The arm of a side mower swings about an upright pin. The part wanted is the arm's pivot housing, to which the arm's plates are welded.

- The pin is 20 mm and is held by two plates 50 mm apart.
- A greaseless bush, 23 mm outside and 20 mm long, sits in each end.
- Three plates, each 8 mm thick, join the outside: one at mid-height, the others 17 mm above and below it.
- A fixed stop pin passes nearby; the housing must stay within 39 mm of the axis.
- The worst load comes when the arm is driven against a tree stump: about 70 kN across either bush.
- The swing is 35 degrees, in dust and wet.

One per machine, 150 a year.

The two bushes must share one axis after three plates have been welded round them, and welding pulls a bore out of true. So the boss is a plain sleeve, turned from S355 with stock in the bore, and finished to 23 mm once the arm is welded.

At 49.5 mm long it leaves 0.5 mm of play between the plates, and about 9 mm between the bushes. That puts the bushes as far apart as the gap allows, which keeps their share of any tipping moment low.

The outside is 40 mm, a wall of 8.5 mm. The worst load presses on the bore with 70,000 / (23 x 20) = 152 MPa, less than half of the steel's yield strength. Half-millimetre chamfers lead the bushes in.

CAD program (CadQuery, mm):

```python
"""Swing boss."""

import cadquery as cq

tube = 50
bush_d = 23

swing_boss_d, swing_boss_l = 40, tube - 0.5
lead = 0.5

result = (
    cq.Workplane("XY")
    .circle(swing_boss_d / 2)
    .circle(bush_d / 2)
    .extrude(swing_boss_l)
    .edges("%CIRCLE")
    .chamfer(lead)
)
```
